A pair of these cheeks, 27 mm apart, forms the rocker that carries the front idler and the first road wheel of a robot's track. From the rocker's pivot the idler lies 201 mm ahead and 33 up, the road wheel 123 ahead and 68 down, and the spring's pin, held by an M6 screw, 69 ahead and 42 up; pivot and both wheels have hubs with 34 mm spigots that are pressed into the cheeks, and a fixed 14 mm post, 51 ahead and 19 down, must stop the rocker at 12 degrees each way. In reverse at full torque the track pulls the idler back with 2,300 N, shared by the pair, in mud and among stones; four cheeks go into each robot, or 160 a year.

Two flat plates joined by pressed hubs make a stiff frame without welding, so each cheek can be a plain laser-cut profile in 4 mm aluminium 6061. It has no left or right hand, and one shape serves all four places.

The laser can't hold a press fit, so the three hub seats are bored to 34 mm afterwards. Round each seat the outline has a radius of 23 mm, which leaves 6 mm of wall. The idler's load is 1,150 N a cheek: 1,150 / (34 × 4) = 8.5 MPa on the seat. Even if the two walls beside it carried everything, they would see 1,150 / 48 = 24 MPa.

A curved slot, 15 mm wide, runs round the pivot at a radius of 54 mm. Its ends meet the fixed post at 12 degrees. The spring's pin gets a 6.6 mm hole, and a 44 mm window opens the middle.

CAD program (build123d, mm):

```python
"""Rocker cheek."""

import math
from build123d import *

def polar(radius, angle, centre=(0, 0)):
    return centre[0] + radius * math.cos(math.radians(angle)), centre[1] + radius * math.sin(math.radians(angle))


def heading(a, b):
    return math.degrees(math.atan2(b[1] - a[1], b[0] - a[0]))


def less(a, b):
    return a[0] - b[0], a[1] - b[1]


CLEAR = {3: 3.4, 4: 4.5, 5: 5.5, 6: 6.6, 8: 9}
BELT_T = 9
TREAD_H = 7
WHEEL_D = 120
GROUND = BELT_T + TREAD_H
IDLER = (75, 177)
ROAD_WHEEL = (153, GROUND + WHEEL_D / 2)
ROCKER_PIVOT = (276, 144)
SPACER_D = 14
CHEEK_T = 4
HUB_SEAT = 34
SWING = 12
ROCKER_BOSS = 23  # leaves 3.7 to the cheek of the bogie behind the rocker, with rocker, bogie arm and bogie on their stops
ROCKER_STOP = (225, 125)
STRUT = 133
ROCKER_ANCHOR = (339, 200)
ROCKER_EYE = polar(STRUT, 186, ROCKER_ANCHOR)


def wrapped(*circles):
    """What a taut band encloses round circles (centre, radius), listed anticlockwise."""
    pairs = list(zip(circles, circles[1:] + circles[:1]))
    normals = [heading(a, b) - math.degrees(math.acos((ra - rb) / math.dist(a, b))) for (a, ra), (b, rb) in pairs]
    with BuildSketch() as sketch:
        with BuildLine():
            for k, ((a, ra), (b, rb)) in enumerate(pairs):
                middle = normals[k - 1] + (normals[k] - normals[k - 1]) % 360 / 2
                ThreePointArc(polar(ra, normals[k - 1], a), polar(ra, middle, a), polar(ra, normals[k], a))
                Line(polar(ra, normals[k], a), polar(rb, normals[k], b))
        make_face()
    return sketch.sketch


def stop_slot(radius, angle, swing=SWING, pin=SPACER_D, play=0.5):
    """The curved slot whose ends meet a pin after so much swing each way."""
    half = swing - math.degrees(play / radius)
    with BuildSketch() as sketch:
        SlotArc(Edge.make_three_point_arc(*(polar(radius, angle + k * half) for k in (-1, 0, 1))), pin + 2 * play)
    return sketch.sketch


def pierce(places, diameter):
    """Round holes in the sketch that is being drawn."""
    with Locations(*places):
        Circle(diameter / 2, mode=Mode.SUBTRACT)


ROCKER_HUBS = [(0, 0), less(IDLER, ROCKER_PIVOT), less(ROAD_WHEEL, ROCKER_PIVOT)]

eye = less(ROCKER_EYE, ROCKER_PIVOT)
with BuildPart() as cheek:
    with BuildSketch():
        add(wrapped((ROCKER_HUBS[0], ROCKER_BOSS), (eye, 14), (ROCKER_HUBS[1], ROCKER_BOSS), (ROCKER_HUBS[2], ROCKER_BOSS)))
        pierce(ROCKER_HUBS, HUB_SEAT)
        pierce([eye], CLEAR[6])
        add(stop_slot(math.dist(ROCKER_PIVOT, ROCKER_STOP), heading(ROCKER_PIVOT, ROCKER_STOP)), mode=Mode.SUBTRACT)
        pierce([(-100, 6)], 44)
    extrude(amount=CHEEK_T / 2, both=True)

result = cheek.part
```
